A truck's fuel tank is a welded upright box, 1250 mm fore and aft and 1270 mm across inside, with 10 mm walls. It has to be closed above and below, and its walls tied together at two levels between, where the mounting bars end. One piece should serve all four places, which makes 600 a year.

The datum is the rear inboard inside corner, with distances given forward, then outward. At 890 and 900 mm, a filler sits on top and a drain cock below, each with an 80 mm bore. At 390 and 400 mm, a cleanout with a 300 mm opening sits at both top and bottom. Fuel stands up to 2270 mm deep, and bumps can double its weight. Fuel and air must pass the two middle levels freely.

The bottom is the hardest place, so it sets the thickness for all four. Fuel 2270 mm deep presses with about 19 kPa, and 37 kPa on a bump. For a square plate held at its edges, 0.308 x 0.037 x 1250² / t² gives 79 MPa at 15 mm. At 10 mm it would be 178 MPa, before the holes raise it further, so I take 15 mm.

The plate is S355, laser cut to 1250 x 1270 mm, and fits inside the walls. At the top and bottom, all four edges can be welded from outside. The two middle plates can be welded to three walls from inside, but the fourth wall shuts their last edge out of reach. That wall is drawn without slots, and needs a row along each middle plate before it is cut: 12 mm wide, 80 mm long and 160 mm apart between centres, to be filled with weld from outside.

It has just two holes, 80 and 300 mm, at the positions given. On top they are filler and cleanout, and below they are drain and cleanout. In the two middle plates the same holes let fuel and air through, and a hose can be let down from one cleanout to the other. No place needs a hole that another cannot accept, so a single cutting program is enough.

CAD program (CadQuery, mm):

```python
"""Fuel tank lid. Top, bottom and two baffles; the small hole is the filler in the top and the drain in the bottom.

x runs forward from the truck's rear axle, and y outward from its middle. The tank's rear inboard inside corner,
the datum, is at x 2410, y 1600; z = 0 is the middle of the plate's thickness.
"""

import cadquery as cq

TANK_Y = 1550
TANK_T, TANK_BAR = 10, ("rect", 100, 40)
TANK_IN = TANK_Y + TANK_BAR[2]
TANK_FRONT = 3670  # 180 behind a front tyre at full lock
FUEL_X = (2400, TANK_FRONT)
FUEL_OUT = 2880
FUEL_PORT = (3300, -2500)
PORT = 80
CLEANOUT = 300
FUEL_CLEANOUT = (2800, 2000)
FUEL_LID_T = 15
FUEL_ROOM = (FUEL_X[0] + TANK_T, TANK_IN + TANK_T, FUEL_X[1] - TANK_T, FUEL_OUT - TANK_T)
x0, y0, x1, y1 = FUEL_ROOM
t = FUEL_LID_T

result = (
    cq.Workplane("XY")
    .workplane(offset=-t / 2)
    .moveTo((x0 + x1) / 2, (y0 + y1) / 2)
    .rect(x1 - x0, y1 - y0)
    .pushPoints([(FUEL_PORT[0], -FUEL_PORT[1])])
    .circle(PORT / 2)
    .pushPoints([FUEL_CLEANOUT])
    .circle(CLEANOUT / 2)
    .extrude(t)
)
```
